This is the core of a small compound gear in a servo, free on a fixed 1.0 mm pin. Heights are from the deck that the pin stands in, and a fixed post over the gear begins at 2.3 mm.

- Its teeth drive a steel wheel at 6.45 mm centres: 35 teeth, module 0.3, shift −0.45, face from 0.15 to 0.85. The ratio is 4.375.
- It carries a brass wheel of 18 teeth, 0.9 wide and 5.9 across, which must run clear above the steel wheel. That brass wheel is driven by a motor pinion lying from 1.0 to 2.4. Its bore will be made to suit your seat.

Torque is 11.5 mN·m at stall, speed 11,100 rpm. It is greased. Our shop cannot grind a bore this small. Yearly need: 30,000.

The ratio gives 8 teeth of module 0.3. At stall they carry 11.5 / 1.2 = 9.6 N on a 0.7 face, a contact stress of about 1,250 MPa. So the pinion is 16MnCr5, turned, reamed, hobbed and case-hardened. The 1.03 bore is sized before the quench, since it cannot be ground after it.

A profile shift of +0.45 strengthens the roots and leaves 0.44 of metal round the bore.

The drive to the brass wheel should not rely on friction. Over a length of 0.9, the same teeth are turned down from 3.22 to 2.6. The wheel's broached bore fits over them like a splined hub and stops against the full teeth.

The toothed end stands toward the deck. Its working teeth are 1.05 wide, which puts the brass wheel 0.35 above the steel one. A plain end 1.7 across and 0.1 high keeps them off the deck. The post end is also 1.7 across, but widens to 2.6 over a height of 0.2 to lead the wheel on. Its teeth begin 0.05 from the end face, and have their full 2.6 under 0.8 of the wheel's 0.9.

CAD program (CadQuery, mm):

```python
"""Pinion 1, drawn upside down: z = 0 is its end at the post, 2.2 above the deck, and z runs toward the deck."""

import math
import cadquery as cq

PRESSURE_ANGLE = 20
module, tooth_count, shift, tip_d, backlash = 0.3, 8, 0.45, 3.22, 0.01
bore_d, seat_d, collar_d = 1.03, 2.6, 1.7
collar, wheel_w, pinion_w, nose = 0.1, 0.9, 1.05, 0.1
LEAD_IN = 0.1

root_radius = module * (tooth_count / 2 - 1.25 + shift)
base_radius = module * tooth_count / 2 * math.cos(math.radians(PRESSURE_ANGLE))
height = collar + wheel_w + pinion_w + nose


def polar(radius, degrees):
    return radius * math.cos(math.radians(degrees)), radius * math.sin(math.radians(degrees))


def half_tooth(radius):
    """Half the angle that an involute tooth fills at this radius, in degrees."""
    pitch, here = math.radians(PRESSURE_ANGLE), math.acos(min(1, base_radius / radius))
    thickness = module * (math.pi / 2 + 2 * shift * math.tan(pitch)) - backlash
    return math.degrees(thickness / (module * tooth_count) + math.tan(pitch) - pitch - math.tan(here) + here)


def teeth(tip):
    """A spur gear's outline, with a tooth on +x."""
    root, foot, step = root_radius, base_radius, 360 / tooth_count
    middle = (foot + tip) / 2
    at_foot, at_middle, at_tip = [half_tooth(r) for r in (foot, middle, tip)]
    outline = cq.Workplane("XY").moveTo(*polar(root, -at_foot))
    for k in range(tooth_count):
        a = k * step
        outline = (
            outline.lineTo(*polar(foot, a - at_foot))
            .threePointArc(polar(middle, a - at_middle), polar(tip, a - at_tip))
            .threePointArc(polar(tip, a), polar(tip, a + at_tip))
            .threePointArc(polar(middle, a + at_middle), polar(foot, a + at_foot))
            .lineTo(*polar(root, a + at_foot))
            .threePointArc(polar(root, a + step / 2), polar(root, a + step - at_foot))
        )
    return outline.close()


# Radius and height of the turned blank, from its collar to its toothed end.
bore, seat, shoulder = bore_d / 2, seat_d / 2, collar + wheel_w
pinion_profile = [
    (bore, LEAD_IN),
    (bore + LEAD_IN, 0),
    (collar_d / 2, 0),
    (seat, collar + LEAD_IN),
    (seat, shoulder),
    (tip_d / 2, shoulder),
    (tip_d / 2, shoulder + pinion_w),
    (collar_d / 2, height - nose),
    (collar_d / 2, height),
    (bore + LEAD_IN, height),
    (bore, height - LEAD_IN),
]

pinion = cq.Workplane("XZ").polyline(pinion_profile).close().revolve(360, (0, 0, 0), (0, 1, 0))

result = pinion.intersect(teeth((tip_d + 0.02) / 2).extrude(height))
```
